Slewing the monitor takes a gear pair: a fixed motor's pinion of 17 teeth against a wheel of 64, both module 5. Design the plate that holds the two in mesh. Origin on the slewing axis, y toward the motor.

- The wheel turns about a fixed swivel body, 204 mm across, which passes through the plate.
- The gearmotor hangs below, shaft up: 50 mm register, four M8 on a 68 mm square.
- An M12 screw at y = 131 holds the end stop.
- A guard over the pinion is held by M6 screws at x = ±65, y = 173.5 and 233.5.
- Two upright legs carry the plate from y = 150 to 254, with outer faces at x = ±66.

Peak slewing torque is 800 N m. The stand's feet can shift until they are bolted. Wet and outdoors, ten a year.

The mesh depends on one distance, 5 × (64 + 17) / 2 = 202.5 mm. If the legs and feet set it, weld distortion would enter. So both centres lie in this one plate and are bored in one set-up, once the legs are welded on: 204.3 mm round the swivel body and 50.1 mm for the gearmotor. The laser cuts them to 200 and 46 mm, which leaves 2 mm a side to bore. The stand centres itself on the body, and its feet are bolted afterwards.

The rest is a laser-cut profile in 9.5 mm S355. A ring of 118 mm radius leaves 16 mm of steel round the large bore. From it a tongue 146 mm wide runs to y = 254, flush with the ends of the legs and 7 mm beyond them at each side, where there is room for the weld.

At 800 N m the teeth push with 5 kN and the stop takes 6.1 kN. Both run parallel to the plate, some 30 mm above it: it passes the push on in its stiff direction, and the legs close by take the tilting. The stop's hole is 12.5 mm, the gearmotor's are 9 mm, and the guard's M6 threads are tapped into the plate. These four holes reach 2 mm past the legs' outer faces, where the weld would run into any thread cut before it. So the laser leaves them out, and they are drilled and tapped after welding, in the set-up that bores the plate. The drill goes 10.5 mm deep, 1 mm into the leg and its weld, and the weld outside each leg runs unbroken. The model shows the plate finished, without the welds.

The model, in CadQuery:

```python
"""Stand top. One plate holds both gears' centres, and the stop."""

import cadquery as cq

PLATE_10 = 9.53
SIDES = (-1, 1)  # left, right
CLEAR = {3: 3.4, 4: 4.5, 5: 5.5, 6: 6.6, 8: 9, 10: 11, 12: 13.5, 16: 17.5, 20: 22}


def corners(a, b):
    """The four corners of a rectangle a by b round the origin."""
    return [(i * a / 2, j * b / 2) for i in SIDES for j in SIDES]


STAND_W = 132
STAND_YS = (150, 254)
SWIVEL_D = 204
MODULE = 5
SECTOR_TEETH = 64
PINION_TEETH = 17
STOP_R = 131
STOP_BORE = 12.5
PINION_Y = MODULE * (SECTOR_TEETH + PINION_TEETH) / 2
STAND_RING = 118
STAND_PILOT = SWIVEL_D + 0.3
GUARD_W = 104
GUARD_YS = (159, 248)
GUARD_SCREWS = [(u, sum(GUARD_YS) / 2 + v) for u, v in corners(GUARD_W + 26, 60)]
GEARMOTOR_SCREWS = corners(68, 68)
GEARMOTOR_PILOT = 50

top = (
    cq.Workplane("XY")
    .moveTo(0, STAND_YS[1] / 2)
    .rect(STAND_W + 14, STAND_YS[1])
    .extrude(PLATE_10)
    .edges("|Z and >Y")
    .fillet(6)
    .union(cq.Workplane("XY").circle(STAND_RING).extrude(PLATE_10))
    # bored after welding, as is the gearmotor's
    .moveTo(0, 0)
    .circle(STAND_PILOT / 2)
    .cutBlind(PLATE_10)
    .moveTo(0, PINION_Y)
    .circle(GEARMOTOR_PILOT / 2 + 0.05)
    .cutBlind(PLATE_10)
    .pushPoints([(u, PINION_Y + v) for u, v in GEARMOTOR_SCREWS])
    .circle(CLEAR[8] / 2)
    .cutBlind(PLATE_10)
    .moveTo(0, STOP_R)
    .circle(STOP_BORE / 2)
    .cutBlind(PLATE_10)
    .pushPoints(GUARD_SCREWS)
    .circle(3)  # M6, drilled and tapped after welding
    .cutBlind(PLATE_10)
)

result = top
```
